Design the rod that joins one piston of a twin-rod air cylinder to its front plate. Positions run from the body's front face, stroke fully out.

- Plate: back face 99 mm in front, with an 8 mm seat 2.3 mm deep. An M4 screw reaches 8.5 mm beyond the seat's floor.
- Ball bush for an 8 mm shaft, its middle 17.5 mm inside. A wiper and a lip seal are slid on from the front.
- Piston: front face 36 mm inside, bore 6 mm, length 10.8 mm. An M4 x 10 screw with a 1 mm washer clamps it at 1.5 N m.
- The piston's guide ring, 42.1 mm inside, is the second support.

The tool puts 2.45 N across the rod, 107 mm in front, and stopping it pulls with 380 N. The rod must be held while the plate's screw is tightened, 9 mm from the body. We need 6,000 yearly.

Balls run directly on this rod, so it needs a hard surface: bearing steel, turned, induction hardened between soft ends, ground to 7.97 mm and chromed to 7.99 mm.

From the plate's seat to the piston's face is 99 + 2.3 + 36 = 137.3 mm, where a shoulder stops the piston. The spigot behind it is 5.98 mm in diameter and 10.3 mm long. It ends 0.5 mm short of the piston, so the washer clamps the piston and not the rod. Both ends have 11 mm of M4 thread for screws that reach 8.5 mm.

Flats 6 mm across and 6.5 mm long stand 4.2 mm out of the plate for a spanner. They run out in 30 degree ramps, which lift the seal's lip as it slides on.

The tool bends the rod to only 6 MPa at the bush, and sinks 0.05 mm. The tightened screw puts about 1,875 / 15.5 = 121 MPa on the spigot round its thread, and the pull of 380 N adds at most 25 MPa.

CAD program (FreeCAD, mm):

```python
"""Piston rod. The plate end is z = 0, 101.3 mm in front of the body's front face with the stroke fully out; z runs toward the piston."""

import math
import FreeCAD as App
import Part
from FreeCAD import Vector

M4 = 4
M4_CORE = 3.3
TAP_LEAD = 1.2  # drilled hole beyond a thread
DRILL_POINT = 140
SINK = 0.2  # countersink at the mouth of a hole
SINGLE_STROKE = 90
CLOSED_GAP = 9  # plate to body, with the plate on its stopper
LEAD_ANGLE = 30  # of every cone and ramp that a seal passes
CLIP_MARGIN = 1.5
CLIP_T = 1
COVER_SUNK = CLIP_MARGIN + CLIP_T  # the air holds each cover out against its circlip
ROD_SEAT_DEPTH = 2.3  # two seats of 8 H7, bored in one set-up, give the rods their pitch
ROD_D = 8
BUSH_L = 24
DUST_SEAL_L = 3
MAGNET_L = 2
BUMPER_L = 2
BUMPER_SUNK = 1
PISTON_BORE = 6
LAND, SEAL_GROOVE_W = 1, 2.6
WEAR_GROOVE_W = 3
WEAR_GROOVE_AT = 2 * LAND + SEAL_GROOVE_W
HEAD_L = WEAR_GROOVE_AT + WEAR_GROOVE_W + LAND
MAGNET_PLAY = 0.2
HUB_L = MAGNET_L + MAGNET_PLAY
PISTON_L = HEAD_L + HUB_L
BUSH_FLOOR, BUSH_WALL = DUST_SEAL_L + BUSH_L, 1
SHORT_BARREL = BUSH_FLOOR + BUSH_WALL
SEAL_BACK = 4.5  # the rod seal's heel to the end of the nose
SHORT_COVER_L = SHORT_BARREL + SEAL_BACK
SINGLE_PISTON = COVER_SUNK + SHORT_COVER_L - BUMPER_SUNK + BUMPER_L  # places along a unit, from its front face
CHROME = 0.01
ROD_GROUND = ROD_D - 0.01 - 2 * CHROME  # 8 g6 after plating
FLATS_AF, FLATS_L = 6, 6.5  # they stand out of the plate, and hold the rod while its screws are tightened
SEAL_LEAD = 0.4  # lead-in for the seals
ROD_THREAD = 11
SPIGOT_D, SPIGOT_SHORT = PISTON_BORE - 0.02, 0.5  # the spigot ends short, so that the screw clamps the piston
SINGLE_SPIGOT = PISTON_L - SPIGOT_SHORT
SINGLE_TIP = -(CLOSED_GAP + SINGLE_STROKE + ROD_SEAT_DEPTH)
SINGLE_ROD_L = SINGLE_PISTON - SINGLE_TIP


def point_length(d):
    return d / 2 / math.tan(math.radians(DRILL_POINT / 2))


def half_section(*points):
    """Half of a round piece's section, from (radius, z) corners."""
    corners = [Vector(x, 0, z) for x, z in points]
    return Part.Face(Part.makePolygon(corners + corners[:1]))


def tapped_hole(d, core, thread, drilled=None):
    """A tapped hole, down from z = 0: blind, or drilled on to the axis of another hole."""
    deep = drilled or thread + TAP_LEAD
    section = half_section((0, 0), (d / 2 + SINK, 0), (d / 2, -SINK), (d / 2, -thread), (core / 2, -thread), (core / 2, -deep),
                           (0, -deep - (0 if drilled else point_length(core))))
    return section.revolve(Vector(0, 0, 0), Vector(0, 0, 1), 360)


def cone_length(step):
    """The length of a lead-in that rises by step."""
    return step / math.tan(math.radians(LEAD_ANGLE))


length = SINGLE_ROD_L
spigot = SINGLE_SPIGOT

r, s, top, lead = ROD_GROUND / 2, SPIGOT_D / 2, length + spigot, cone_length(SEAL_LEAD)
flat, hole = FLATS_AF / 2, tapped_hole(M4, M4_CORE, ROD_THREAD)

section = half_section((0, 0), (r - SEAL_LEAD, 0), (r, lead), (r, length), (s, length), (s, top - lead), (s - SEAL_LEAD, top), (0, top))
part = section.revolve(Vector(0, 0, 0), Vector(0, 0, 1), 360)

part = part.cut(hole.mirror(Vector(0, 0, 0), Vector(0, 0, 1)))
part = part.cut(hole.translated(Vector(0, 0, top)))

corners = [(flat, 0), (ROD_D, 0), (ROD_D, FLATS_L + cone_length(ROD_D - flat)), (flat, FLATS_L), (flat, 0)]
side = Part.Face(Part.makePolygon([Vector(-ROD_D, y, z) for y, z in corners])).extrude(Vector(2 * ROD_D, 0, 0))
part = part.cut(side)
part = part.cut(side.mirror(Vector(0, 0, 0), Vector(0, 1, 0)))

result = part
Part.show(result)
```
